We need the top of an outrunner motor's spinning bell. It links shaft, magnet ring and propeller, and should move cooling air through the windings.

Datum: rotor axis, top of the upper bearing's inner ring z = 0; the cap rests on that ring, which is 15.8 mm outside, and must not touch the outer ring round it.

- Shaft: 12.006 mm, its head's underside at z 12.
- Magnet ring: top at z 4, bore 81.8, outside 88.6 mm; it is bonded on.
- Standing parts: windings between radius 27 and 38, up to z 3; their core reaches radius 40.5, up to z 0. The bearing tower reaches z 2.5, with a 20.6 mm opening.
- Propeller hub: flat on top, four M3 screws at (±13, ±15), 4 mm of each to spare for thread.

Peak torque 5.5 N m, thrust 147 N, 4,500 rpm. Ring and shaft must run true to each other. Spray and dust get in. Build 12,000 a year.

Torque comes in at the magnet ring and leaves at the propeller's four screws, so the cap is a disc with a hub. It is 4.5 mm thick, enough for the 4 mm of M3 thread. Die casting in A380 also forms the fan.

Sixteen vanes, 4 mm wide, hang under the disc and hold it 3.5 mm above the magnet ring. As they spin they throw air out through these gaps and draw fresh air up through the windings.

Each vane ends in a lug that reaches 2.5 mm into the ring. Draft leaves the lugs 3.6 mm wide, so together they give 145 mm² for the bond. 5.5 N m at 40.9 mm radius is 134 N, or 0.9 MPa.

The hub is 12 mm long and narrows to 15.4 mm inside the tower's opening, so that it touches only the bearing's inner ring. Its bore is 11.98 mm, a press fit of 0.026 mm on the shaft. Bore, lugs and hub face are turned in one chucking, so that ring and shaft share an axis.

The part in CadQuery (millimetres):

```python
"""Bell cap. The brief's z = 0, the top of the bearing's inner ring, is z = 36 here."""

import math
import cadquery as cq

CAST_DRAFT = 2
POD_D = 89
TOWER_TOP = 38.5
SHAFT_D = 12
BEARING_W = 6
BEARING_Z = (7, 30)
RING_Z, RING_BORE, BELL_TOP = (12, 40), 81.8, 48
VANES, VANE_W, VANE_START = 16, 4, 24  # under the bell's cap they draw air in below the ring, through the windings and out above it
HUB_SCREWS = [(x, y) for x in (-13, 13) for y in (-15, 15)]


def tan(degrees):
    return math.tan(math.radians(degrees))


def turned(profile):
    """An (r, height) profile revolved about the Z axis."""
    return cq.Workplane("XZ").polyline(profile).close().revolve(360, (0, 0, 0), (0, 1, 0))


POD_R = POD_D / 2
GLUE_GAP = 0.02
CAP_BORE = SHAFT_D - 0.02
BELL_HUB_Z, BELL_UNDER, BELL_SPIGOT = BEARING_Z[1] + BEARING_W, BELL_TOP - 4.5, (39, RING_Z[1] - 2.5)

spigot = RING_BORE / 2 - GLUE_GAP
cap = turned([
    (CAP_BORE / 2, BELL_HUB_Z), (CAP_BORE / 2, BELL_TOP),
    (POD_R - 7, BELL_TOP), (POD_R, BELL_TOP - 2.5), (POD_R, BELL_UNDER), (9.8, BELL_UNDER),
    (9.5, TOWER_TOP + 0.8), (7.9, TOWER_TOP + 0.8), (7.7, BELL_HUB_Z),
])

fan = turned([
    (VANE_START - 1, BELL_UNDER + 0.5), (POD_R - 1.5, BELL_UNDER + 0.5), (POD_R - 1.7, RING_Z[1]),
    (spigot, RING_Z[1]), (spigot, BELL_SPIGOT[1]), (BELL_SPIGOT[0], BELL_SPIGOT[1]),
    (BELL_SPIGOT[0] - 0.2, RING_Z[1] + 0.3), (VANE_START + 2, RING_Z[1] + 0.3),
])
root = VANE_W / 2
tip = root - (BELL_UNDER + 0.5 - BELL_SPIGOT[1]) * tan(CAST_DRAFT)
vane = (
    cq.Workplane("YZ")
    .polyline([(-root, BELL_UNDER + 0.5), (-tip, BELL_SPIGOT[1]), (tip, BELL_SPIGOT[1]), (root, BELL_UNDER + 0.5)])
    .close()
    .extrude(POD_R + 1)
    .intersect(fan)
)
for k in range(VANES):
    cap = cap.union(vane.rotate((0, 0, 0), (0, 0, 1), 360 * k / VANES))

screws = cq.Workplane("XY", origin=(0, 0, BELL_TOP)).pushPoints(HUB_SCREWS).circle(3 / 2).extrude(-6)

result = cap.cut(screws)
```
